- The outer half of a split wheel for a 3.00-4 tube tyre on a sewer crawler. The tyre is clamped between the halves.
- Datum: the inner face of the hub half, measured outward along the axle.
- Hub half: flat joint face at 11 mm, a 39.95 mm spigot from there to 18 mm, and three M6 threads on a 60 mm circle. It carries the inner tyre flange and the first 6 mm of the bead seat.
- Tyre: 100 mm bead seat, beads between 5 and 69 mm, flanges about 118 mm across.
- Bent valve: needs an 11.5 mm hole at 45 mm, and must be reached from outside.
- A hand must also reach the wheel lock in the middle with a hex key.
- Worst load: 160 N on the tyre, 130 N sideways at its tread and 24 N m about the axle.
- Sewage, grit, kerbs. 600 a year.

Because a stiff small tyre won't lever over a one-piece rim, the wheel splits. This half carries nearly all of the bead seat, from 11 to 69 mm, then a 118 mm lip 5 mm thick.

It is turned from 6061-T6 and anodised. The bead seat and the 40 mm pilot bore are cut in one chucking, so the tyre runs true to the hub.

From outside, an 80 mm recess goes down to a 7 mm floor. It leaves a 10 mm wall under the tyre and gives room for the valve, the pump and a hand at the lock. Its edges are rounded.

Three 6.6 mm holes in the floor take the M6 screws. At 30 mm radius, 24 N m comes to 270 N a screw, which their clamping friction carries. The 11.5 mm valve hole lies 60 degrees from the nearest screws, midway between two of them, so neither is in the way of the bent stem.

The same three screws hold the halves together against the tyre's air, which at 2 bar pushes them apart with about 2.7 kN (0.2 N/mm² on the ring between the 100 mm bead and the tyre's widest part, 164 mm across), and they sit in plain reach beside the lock. Whoever undoes them on a full tyre can be hit by the rim. So "LET AIR OUT BEFORE UNDOING SCREWS" runs round the outer face, engraved 0.3 mm deep in letters 4 mm high before anodising. On the recess floor, 56 mm down, the screw heads and the valve's stem would hide part of it.

CAD program (CadQuery, mm):

```python
"""Outer rim."""

import math

import cadquery as cq

CLEAR = {1.6: 1.8, 2: 2.4, 2.5: 2.9, 3: 3.4, 4: 4.5, 5: 5.5, 6: 6.6, 8: 9}  # ISO 273 medium
TYRE_X = 123
BEAD_D, BEAD_W, RIM_D, RIM_LIP, RECESS_D = 100, 64, 118, 5, 80
RIM_IN, RIM_OUT = TYRE_X - BEAD_W / 2 - RIM_LIP, TYRE_X + BEAD_W / 2 + RIM_LIP
RIM_SPLIT, RIM_FLOOR, RIM_PILOT, RIM_PCD = 11, 18, 40, 60  # the first two from the hub half's inner face
VALVE_X = 131
VALVE_ANGLE = 280
VALVE_HOLE = 11.5  # for a TR87 bent valve
RIM_SCREW_ANGLE = VALVE_ANGLE - 60
WARNING, WARNING_SIZE, WARNING_R, WARNING_DEPTH = "LET AIR OUT BEFORE UNDOING SCREWS", 5.7, 50, 0.3  # this font size gives capitals 4 mm high


def turned(*points):
    """Revolves a profile of (diameter, z) about z."""
    return cq.Workplane("XZ").polyline([(d / 2, z) for d, z in points]).close().revolve(360, (0, 0), (0, 1))


def engraving(text, size, radius, z, depth):
    """Letters centred on the top of a circle about z, each turned to follow it."""
    flat = cq.Workplane("XY", origin=(0, 0, z - depth)).text(text, size, depth, combine=False, font="Arial").solids().vals()
    middle = cq.Compound.makeCompound(flat).BoundingBox().center
    letters = []
    for letter in flat:
        x = letter.BoundingBox().center.x
        angle = math.degrees((x - middle.x) / radius)
        letters.append(letter.translate(cq.Vector(-x, radius - middle.y, 0)).rotate(cq.Vector(0, 0, 0), cq.Vector(0, 0, 1), -angle))
    return cq.Workplane(obj=cq.Compound.makeCompound(letters))


face = RIM_OUT - RIM_IN
rim = turned((RIM_PILOT, RIM_SPLIT), (BEAD_D - 2, RIM_SPLIT), (BEAD_D, RIM_SPLIT + 1), (BEAD_D, face - RIM_LIP), (RIM_D - 2, face - RIM_LIP), (RIM_D, face - RIM_LIP + 1), (RIM_D, face), (RECESS_D, face), (RECESS_D, RIM_FLOOR), (RIM_PILOT, RIM_FLOOR))
rim = rim.faces(">Z").edges(cq.selectors.RadiusNthSelector(1)).fillet(1.5)
rim = rim.faces(">Z").edges(cq.selectors.RadiusNthSelector(0)).fillet(3)
rim = rim.faces("|Z").faces(">Z[1]").edges(cq.selectors.RadiusNthSelector(1)).fillet(2)

screws = (
    cq.Workplane("XY", origin=(0, 0, RIM_FLOOR))
    .polarArray(RIM_PCD / 2, RIM_SCREW_ANGLE, 360, 3)
    .circle(CLEAR[6] / 2)
    .extrude(-(RIM_FLOOR - RIM_SPLIT))
)
rim = rim.cut(screws)  # floor of the recess

valve = (
    cq.Workplane("YZ", origin=(BEAD_D / 2, 0, VALVE_X - RIM_IN))
    .circle(VALVE_HOLE / 2)
    .extrude(-12)
    .rotate((0, 0, 0), (0, 0, 1), VALVE_ANGLE)
)
rim = rim.cut(valve)  # the tube's valve passes here

rim = rim.cut(engraving(WARNING, WARNING_SIZE, WARNING_R, face, WARNING_DEPTH))  # the warning, engraved round the outer face

result = rim
```
